- Upright back of a welded steel carriage that lifts a 1000 kg film reel and shifts it sideways.
- Datum: x from the carriage's middle, z from the workshop floor.
- Carriage floor: 20 mm plate, top at z 129, ends at x ±1050.
- Pivot pedestals, 30 mm thick, join the front face at x ±1210 to 1240, z 109 to 380.
- A table, x ±660, rests on top at z 580. Idler brackets join the front at x ±700 to 720, from z 490 up.
- Two lift cylinders' rods pass through at x ±505. Their forks sweep z 387 to 491 and 62 mm to either side.
- Their brackets bolt to the back, 62 to 140 mm either side of each cylinder, around z 357. From 134 mm behind, each cylinder pushes with 26.4 kN, 28° upward.
- End stops bolt to the back at x ±649, around z 511.
- 40 a year.

Floor, pivots, table and cylinders meet at this wall, so it is one 30 mm plate of S235, flame cut. It is welded, stress relieved, and only then tapped, so the threads stay where the brackets need them.

- The middle rises to z 580 for the table. Outside x ±760 it slopes down to 407, since the pedestals need only 380.
- The bottom stands on the carriage floor. Past the floor's ends, with a 2 mm gap, it drops to z 109 and backs the pedestals over their full height.
- Two windows, 140 mm wide from z 345 to 493, let the forks through with 8 mm at the sides and 2 mm above.
- Eight M10 threads flank each window. The upward push is 26.4 × sin 28° / 8 = 1.5 kN each; its lever of 134 mm also pulls on the lower screws.
- Four more M10 threads take the end stops.

CAD program (build123d, mm):

```python
"""Carriage wall."""

import math
from functools import cache
from build123d import *

SIDES = (-1, 1)
WELD_GAP = 2  # where a flame-cut notch straddles a plate
SKIM = 1  # depth of the seats that are milled in weldments for rails and blocks


def polar(at, radius, angle):
    return at[0] + radius * math.cos(math.radians(angle)), at[1] + radius * math.sin(math.radians(angle))


def grid_of(wide, high, at=(0, 0)):
    return [(at[0] + a * wide / 2, at[1] + b * high / 2) for a in SIDES for b in SIDES]


def row_of(count, pitch, middle=0):
    return [middle + (k - (count - 1) / 2) * pitch for k in range(count)]


def about(size, middle=0):
    return middle - size / 2, middle + size / 2


BAY = 765  # middle to the side plates' inner faces
DECK = 50  # top of the base
GUIDE_TRAVEL = 150
CARRIAGE_X = -GUIDE_TRAVEL / 2
BLOCK_H = 42
BED = (2040, 50, 18)
FLOOR_HALF = 1050
BLOCK_Z = DECK + BED[2] + BLOCK_H
FLOOR_Z = (BLOCK_Z - SKIM, BLOCK_Z - SKIM + 20)
WALL_HALF, WALL_Y, WALL_TOP, WING_TOP = 1240, (620, 650), 580, 407
BUFFER, BUFFER_PAD_T, BUFFER_L = (545, 511), 15, 18
STOP_X = BAY - BUFFER_PAD_T - BUFFER_L + CARRIAGE_X
STOP_BOLTS = [(-8, z) for z in row_of(2, 90)]
PIVOT = (760, 240)
LIFT_X, LIFT_LEVER, LIFT_ANGLE, LIFT_REACH = 505, 232, 28, 187
LIFT_PIN = polar(PIVOT, LIFT_LEVER, LIFT_ANGLE + 90)
LIFT_TRUNNION = polar(LIFT_PIN, -LIFT_REACH, LIFT_ANGLE)
LIFT_WINDOW = (140, (345, 493))
BRACKET_BOLTS = grid_of(25, 46, (113, 0))
CUT = Mode.SUBTRACT


def face_plane(axis, span):
    return {"x": Plane.YZ.offset(min(span)), "y": Plane.XZ.offset(-max(span)), "z": Plane.XY.offset(min(span))}[axis]


def rounded(corners):
    """A sketch of a polygon; a third number rounds that corner."""
    ends = []
    for k, corner in enumerate(corners):
        here = Vector(*corner[:2])
        back, on = ((Vector(*corners[j % len(corners)][:2]) - here).normalized() for j in (k - 1, k + 1))
        radius, half = (corner[2] if len(corner) > 2 else 0), math.radians(back.get_angle(on)) / 2
        middle = here + (back + on).normalized() * (radius / math.sin(half) - radius) if radius else None
        ends.append((here + back * (radius / math.tan(half)), middle, here + on * (radius / math.tan(half))))
    return outlined(ends)


def outlined(ends):
    with BuildSketch() as flat:
        with BuildLine():
            for k, (first, middle, last) in enumerate(ends):
                if (first - ends[k - 1][2]).length > 1e-6:
                    Line(ends[k - 1][2], first)
                if middle is not None:
                    ThreePointArc(first, middle, last)
        make_face()
    return flat.sketch


def oblong(u, v, radius=0):
    return rounded([(u[0], v[0], radius), (u[1], v[0], radius), (u[1], v[1], radius), (u[0], v[1], radius)])


def prism(axis, sketch, span, mode=Mode.ADD):
    plane = face_plane(axis, span)
    extrude(plane * sketch, amount=abs(span[1] - span[0]), dir=plane.z_dir, mode=mode)


def rods(axis, places, d, span, mode=Mode.ADD):
    with Locations(*[face_plane(axis, span).location * Pos(*place) for place in places]):
        Cylinder(d / 2, abs(span[1] - span[0]), align=(Align.CENTER, Align.CENTER, Align.MIN), mode=mode)


def holes(axis, places, d, span):
    rods(axis, places, d, span, CUT)


@cache
def make_carriage_wall():
    half = [(FLOOR_HALF + WELD_GAP, FLOOR_Z[1]), (FLOOR_HALF + WELD_GAP, FLOOR_Z[0]), (WALL_HALF, FLOOR_Z[0]), (WALL_HALF, WING_TOP), (930, WING_TOP), (760, WALL_TOP)]
    with BuildPart() as wall:
        prism("y", rounded([*half, *[(-x, z) for x, z in half[::-1]]]), WALL_Y)
        for s in SIDES:
            prism("y", oblong(about(LIFT_WINDOW[0], s * LIFT_X), LIFT_WINDOW[1], 8), WALL_Y, CUT)
        holes("y", [(s * LIFT_X + t * x, LIFT_TRUNNION[1] + z) for s in SIDES for t in SIDES for x, z in BRACKET_BOLTS], 10, WALL_Y)
        holes("y", [(s * (STOP_X + x), BUFFER[1] + z) for s in SIDES for x, z in STOP_BOLTS], 10, WALL_Y)
    return wall.part


result = make_carriage_wall()
```
